- What it does: a fixed roof over the spinning laser scanner of a robot vacuum. It keeps fingers and furniture off the head and lets the beams out all round.
- Datum: scanner's axis at floor level, z up, front toward −x; mm.
- Scanner head: radius 32, top at z 96, 312 rpm. Beams leave at z 86, through a 6 mm laser lens and a 10 mm receiving lens.
- Scanner's belt pulley at (0, −52) reaches z 73.5.
- Body shell: deck at z 74, open over x ±36, y −70 to 50, and in front as far as x −68 over y ±19; sunken bosses with 2.3 mm holes at z 69, at (±28, −44) and (±24, 42).
- Top plate around it: round opening of radius 42, underside z 76.6, face z 79. It hides whatever lies below.
- A 68 mm disc, 0.4 mm thick, is glued flush into the top.
- Load: 50 N from above or the side.
- Furniture gap: 110 mm above the floor.
- 30,000 a year.

The cover must be open all round and still take 50 N, so it turns on what crosses the slot and on the ring below it. I use three posts, about 4.8 mm wide and 3.2 mm deep at the slot's upper edge. A 50 N side push gives each 17 N; over half the 6 mm slot that bends it by 50 / 8 = 6 MPa, and tipping adds about 1 MPa. ABS carries that easily. Pressed down at its front edge, the cap puts all 50 N through the front post on to the ring, which bridges the deck's 38 mm gap there. That is 50 × 38 / 4 = 475 N·mm on a section of about 4 × 5 mm (17 mm³), or 28 MPa at most. ABS yields near 40 MPa, so it holds, but this is the cover's most stressed place. Each post runs on as a rib from flange to ceiling, so it doesn't end at the slot's edge.

The slot spans z 83 to 89. It clears the laser lens but masks 2 mm at the top and bottom of the receiving lens, the price of a narrow opening.

The ring below the slot is wider than the cap above it. Core and cavity can therefore shut on each other through the slot, and the mould needs no slides. The head has 1.7 mm to the posts and 1.6 mm to the ceiling. The four screws sit in cups, with their heads below the top plate.

The model, in build123d:

```python
"""Turret cover."""

from functools import cache
from math import radians, tan
from build123d import *

DRAFT = 0.6
SIDES = (-1, 1)  # front, rear
CLEAR = 3.2
EAR = 2  # thickness of a screwed lug
TOP_Z = 79
HEIGHT = 100
WELL_R, CAP_R, DISC_R, DISC_T = 42, 37, 34, 0.4
SLOT_Z = (83, 89)
TURRET_POSTS = (60, 180, 300)
DECK_TOP = 74
WELL_Y = (-70, 50)
CUP_Z = 69
TURRET_SCREWS = [(s * x, y) for x, y in ((28, -44), (24, 42)) for s in SIDES]


def outline(*corners):
    """A flat face through corners (x, y) or (x, y, radius)."""
    if sum(a[0] * b[1] - b[0] * a[1] for a, b in zip(corners, corners[1:] + corners[:1])) < 0:
        corners = corners[::-1]
    face = Face(Wire.make_polygon([(c[0], c[1], 0) for c in corners]))
    for x, y, r in (c for c in corners if len(c) > 2 and c[2]):
        face = face.fillet_2d(r, [face.vertices().sort_by_distance((x, y, 0))[0]])
    return face


def rect(x0, x1, y0, y1, r=0):
    return outline((x0, y0, r), (x1, y0, r), (x1, y1, r), (x0, y1, r))


def pad(face, z0, z1, draft=DRAFT):
    """An extrusion that has the face's size at z0 and narrows toward z1."""
    face = face if face.normal_at().Z > 0 else -face
    way = (0, 0, abs(z1 - z0))
    solid = Solid.extrude_taper(face, way, draft) if draft else Solid.extrude(face, way)
    return (solid if z1 > z0 else solid.mirror(Plane.XY)).translate((0, 0, z0))


def block(x0, x1, y0, y1, z0, z1, r=0, draft=DRAFT):
    return pad(rect(x0, x1, y0, y1, r), z0, z1, draft)


def brick(x0, x1, y0, y1, z0, z1, r=0):
    return block(x0, x1, y0, y1, z0, z1, r, 0)


def pin(d, z0, z1, at=(0, 0), draft=DRAFT):
    """A round boss or hole of diameter d at z0 that narrows toward z1."""
    plane, h = Plane((*at, z0), (1, 0, 0), (0, 0, 1 if z1 > z0 else -1)), abs(z1 - z0)
    return Solid.make_cone(d / 2, d / 2 - h * tan(radians(draft)), h, plane) if draft else Solid.make_cylinder(d / 2, h, plane)


def rod(d, z0, z1, at=(0, 0)):
    return pin(d, z0, z1, at, 0)


def turned(*section, start=0, end=360):
    """A revolve about z of the section (r, z) or (r, z, radius)."""
    return Solid.revolve(Plane.XZ * outline(*section), end - start, Axis.Z).rotate(Axis.Z, start)


def spun(solid, angle):
    return solid.rotate(Axis.Z, angle)


def cut(solids):
    add(solids, mode=Mode.SUBTRACT)


@cache
def make_turret_cover():
    flange, (low, high), inside = DECK_TOP + 1.8, SLOT_Z, CAP_R - 2.2
    with BuildPart() as cover:
        add(brick(-WELL_R - 2, WELL_R + 2, WELL_Y[0] - 4, WELL_Y[1] + 4, DECK_TOP, flange, 12))
        add([pin(10, flange - 0.5, CUP_Z, p) for p in TURRET_SCREWS])
        cut([rod(2 * CAP_R + 1.2, DECK_TOP - 1, flange + 1)] + [pin(6.6, flange, CUP_Z + EAR, p) for p in TURRET_SCREWS] + [rod(CLEAR, CUP_Z - 1, flange, p) for p in TURRET_SCREWS])
        add(turned((CAP_R + 0.6, DECK_TOP), (WELL_R - 0.3, DECK_TOP), (WELL_R - 0.4, TOP_Z - 0.2), (CAP_R + 1.6, TOP_Z + 0.4, 2.5), (CAP_R + 1.45, low), (CAP_R + 0.35, low)))
        add(turned((0, HEIGHT - 2.4), (inside - 0.2, HEIGHT - 2.4, 1.2), (inside, high), (CAP_R, high), (CAP_R - 0.15, HEIGHT, 2.6), (DISC_R + 0.1, HEIGHT), (DISC_R + 0.1, HEIGHT - DISC_T), (0, HEIGHT - DISC_T)))
        # each post runs on inside ring and cap, from the flange to the ceiling
        post = turned((inside - 0.85, DECK_TOP), (CAP_R + 1, DECK_TOP), (CAP_R + 1, low - 1.5), (CAP_R + 0.6, low), (CAP_R - 0.05, high), (CAP_R - 0.1, high + 1), (CAP_R - 1, HEIGHT - 2), (inside - 1.1, HEIGHT - 2), start=-10, end=10)
        add([spun(post & block(30, 45, -2.5, 2.5, HEIGHT - 2, DECK_TOP), a) for a in TURRET_POSTS])
    return cover.part


result = make_turret_cover()
```
